In the lift of a laboratory instrument, a bought bronze nut climbs a 10 mm screw and pushes a platform up. The nut sits well below the platform, and a spacer has to bridge the distance.
- Nut flange: 30 mm diameter, with four M3 threads at (±8, ±8) mm from the screw's axis.
- Platform: its underside is 27 mm above the flange, with 3.4 mm holes on the same pattern. M3 screws pass down from the platform into the nut.
- The screw runs through the middle and must not touch.
- Load: 300 N in compression, along the axis.
- Before the screws are tightened, the nut must be free to shift 0.2 mm sideways and centre itself on the screw.
- Yearly need: 500.

The load is light and purely along the axis, so a plain aluminium cylinder will do. It is turned from 30 mm diameter stock to match the flange and faced to 27 mm; square ends keep the nut in line with the screw.

One sleeve replaces four loose spacers and supports the flange all round. About 548 mm² of section remain beside the holes, so the stress is 300 / 548 = 0.5 N/mm².

The 12 mm bore leaves 1 mm round the lead screw. The four screw holes are 3.8 mm, wider than the platform's 3.4 mm. They are 27 mm deep, seven times their diameter, and a drill may wander over that length. The extra width allows 0.2 mm of wander without taking any of the nut's sideways freedom. About 1.8 mm of wall stays outside each hole.

CAD program (CadQuery, mm):

```python
"""Nut sleeve."""

from math import radians, tan
import cadquery as cq

TUBE_L = 21
TUBE_D = 6
CONE_L = 11
CONE = 17
HEADROOM = 15
NEST_Z = 222
SLAB = 10
NUT_Z, NUT_STEPS, SCREW_HOLE = 72, [(16, 11), (30, 5)], 12
STROKE = 40
SQUEEZE = 2
BLOCK_H = 14
WELL_D = 5.7
TAPER = tan(radians(CONE / 2))
TUBE_SEAT = CONE_L - (TUBE_D - WELL_D) / 2 / TAPER
STACK_T = 4
SINK = (120, 160, 40)
PLATEN_Z = NEST_Z + HEADROOM
BLOCK_Z = round(PLATEN_Z + SQUEEZE - TUBE_L + TUBE_SEAT - STROKE - BLOCK_H)
SINK_TOP = BLOCK_Z - STACK_T
SLED_T = 5
SLED_TOP = SINK_TOP - SINK[2]
CARRIAGE_TOP = SLED_TOP - SLED_T
CLEAR = {3: 3.4, 4: 4.5, 5: 5.5, 6: 6.6}


def square(pitch, x=0, y=0):
    return [(x + a * pitch / 2, y + b * pitch / 2) for a in (-1, 1) for b in (-1, 1)]


NUT_HOLES, NUT_TOP = square(16), NUT_Z + sum(h for _, h in NUT_STEPS)
SLEEVE = (NUT_STEPS[1][0], CARRIAGE_TOP - SLAB - NUT_TOP)

sleeve = (
    cq.Workplane("XY")
    .circle(SLEEVE[0] / 2)
    .extrude(SLEEVE[1])
    .faces("<Z or >Z")
    .edges()
    .chamfer(0.5)
    .faces(">Z")
    .workplane(origin=(0, 0, 0))
    .hole(SCREW_HOLE)
    .faces(">Z")
    .workplane(origin=(0, 0, 0))
    .pushPoints(NUT_HOLES)
    .hole(CLEAR[3] + 0.4)
)

result = sleeve
```
